A folding steering handle hinges astride a pair of lugs on a base plate. Measured from the hinge axis, the base plate's top is 37 below and runs from 69 behind to 17 ahead. Each lug holds the 12 mm hinge pin, an 8 mm stop pin 20 behind it, the 6 mm foot pin of a gas spring 43 behind and 12 below, and an M8 sensor 20 ahead, which reads a vane on the handle. The spring's eye fills the space up to 11.2 from the middle, and the handle's ears turn from 20 outward. The handle's lower end swings over and behind the hinge at a distance of 62. A person may push 400 N at the grips, 240 above the hinge, against the stop. Indoor truck, 600 lugs a year.

Four holes that must keep their distances, in one flat piece: laser-cut plate of S235. At 8 thick it fits between spring eye and ears with a little play on both sides.

The stop sets the load. 400 N x 240 / 20 is 4.8 kN, or 2.4 kN on each lug. On an 8 mm pin that presses with 38 MPa, and 9.9 of metal remains between stop hole and hinge hole. The hinge hole is 12.2, for a free turn; the pins for stop and spring sit in holes of their own size.

The foot is 69 long and lies wholly on the base plate. It sees under 10 MPa from the same push. Ahead of it the plate leans out to 30, to surround the sensor's hole.

The top is only 14 above the hinge and slopes down behind towards the spring pin. Its corners have an 11 radius, and the lug stays clear of the handle's swing.

CAD program (CadQuery, mm):

```python
"""Tiller lug."""

import cadquery as cq

TILLER_BASE_Z = 829
TILLER_BASE_T = 6
PIVOT = (95, 872)
STOP_R = 20
LUG_T = 8
SPRING_FOOT = (52, 860)
TILLER_SENSOR_R = 20

eye = (SPRING_FOOT[0] - PIVOT[0], SPRING_FOOT[1] - PIVOT[1])
bottom = TILLER_BASE_Z + TILLER_BASE_T - PIVOT[1]

result = (
    cq.Workplane("YZ")
    .polyline([
        (eye[0] - 12, bottom),
        (14, bottom),
        (TILLER_SENSOR_R + 10, -12),
        (TILLER_SENSOR_R + 10, 14),
        (-STOP_R - 8, 14),
        (eye[0] - 12, eye[1] + 8),
    ])
    .close()
    .extrude(LUG_T / 2, both=True)
    .edges("|X and (not <Z)")
    .fillet(11)
    .faces(">X")
    .workplane(origin=(0, 0, 0))
    .pushPoints([(0, 0)])
    .hole(12.2)
    .pushPoints([(-STOP_R, 0), (TILLER_SENSOR_R, 0)])
    .hole(8)
    .pushPoints([eye])
    .hole(6)
)
```
